The lock of a camera mount needs a screw that turns a hand lever's torque into a push. Measure along the screw's axis from the mount's vertical axis.

- It pushes a wedge whose pocket is 7 mm wide, with its floor at 11.5 mm and its mouth at 13 mm.
- The aluminium housing can be tapped M8 x 1 from 15.1 to 21.3 mm.
- The nylon lever begins at 24 mm. It must drive the screw without slip, yet slide outward by 4.5 mm to be reset in steps of 60 degrees. Its drive is 4 mm deep, followed by a web 3 mm thick with a 6.5 mm hole.
- A button with a 6 mm bore, 6.5 mm deep, closes the end. The bore's floor is at 42 mm. The button must stay on against the lever's spring.

The lever gives 1.3 N m, and the push is about 1 kN. The lock must hold when the hand lets go. The screw is greased and used outdoors; 200 a year.

Steps of 60 degrees mean a hexagon, so the screw is made from 10 mm hexagon bar and the drive needs no milling. Stainless 303 resists weather and turns easily. Point and thread are turned first; the piece is then held by its thread to turn the other end.

The point is 6.5 mm in diameter and 3.5 mm long, flat, and fits the wedge's pocket. The M8 x 1 thread climbs at only about 2.5 degrees, so friction keeps it tight. It fills the housing's 6 mm of thread. Behind it a 2 mm relief, also 6.5 mm thick, lets the tool run out. At 1.3 N m this weakest section sees about 24 MPa in shear.

The hexagon runs from 24 to 28 mm, so a 4.5 mm pull clears it by 0.5 mm. A 14 mm spindle then guides the sliding lever. Its last 6.5 mm, inside the button, are knurled 0.06 mm over the button's bore for a press fit. The model draws that diameter over the whole spindle, but the rest must be left plain, at 6 mm, or the knurl would rasp the nylon.

The model, in CadQuery:

```python
"""Clamp screw. M8 x 1, greased: its dog point pushes a wedge, and the lever sits on its hexagon and slides out along its spindle.

z runs outward from the tip of the point, which lies 11.5 mm from the mount's vertical axis.
"""

import math

import cadquery as cq

LEAD_IN = 0.5
RUNOUT = 2
PRESS = 0.06
WEDGE_OUT = 13
POCKET_DEPTH = 1.5
SCREW_D = 8
DOG_D = 6.5
DOG_L = 3.5
DRIVE_HEX = 10
DRIVE_L = 4
SPINDLE_D = 6
SPINDLE_L = 14
LEVER_AT = 27
NECK_L = 3
SCREW_AT = WEDGE_OUT - POCKET_DEPTH
DRIVE_Z = LEVER_AT - NECK_L - SCREW_AT
SCREW_L = DRIVE_Z + DRIVE_L + SPINDLE_L

thread = (
    cq.Workplane("XY", origin=(0, 0, DOG_L))
    .circle(SCREW_D / 2)
    .extrude(DRIVE_Z - RUNOUT - DOG_L)
    .faces("<Z")
    .edges()
    .chamfer(LEAD_IN)
)
drive = (
    cq.Workplane("XY", origin=(0, 0, DRIVE_Z))
    .polygon(6, DRIVE_HEX / math.cos(math.pi / 6))
    .extrude(DRIVE_L)
)
spindle = cq.Workplane("XY").circle((SPINDLE_D + PRESS) / 2).extrude(SCREW_L)

screw = (
    cq.Workplane("XY")
    .circle(DOG_D / 2)
    .extrude(DRIVE_Z)
    .union(thread)
    .union(drive)
    .union(spindle)
)

result = screw
```
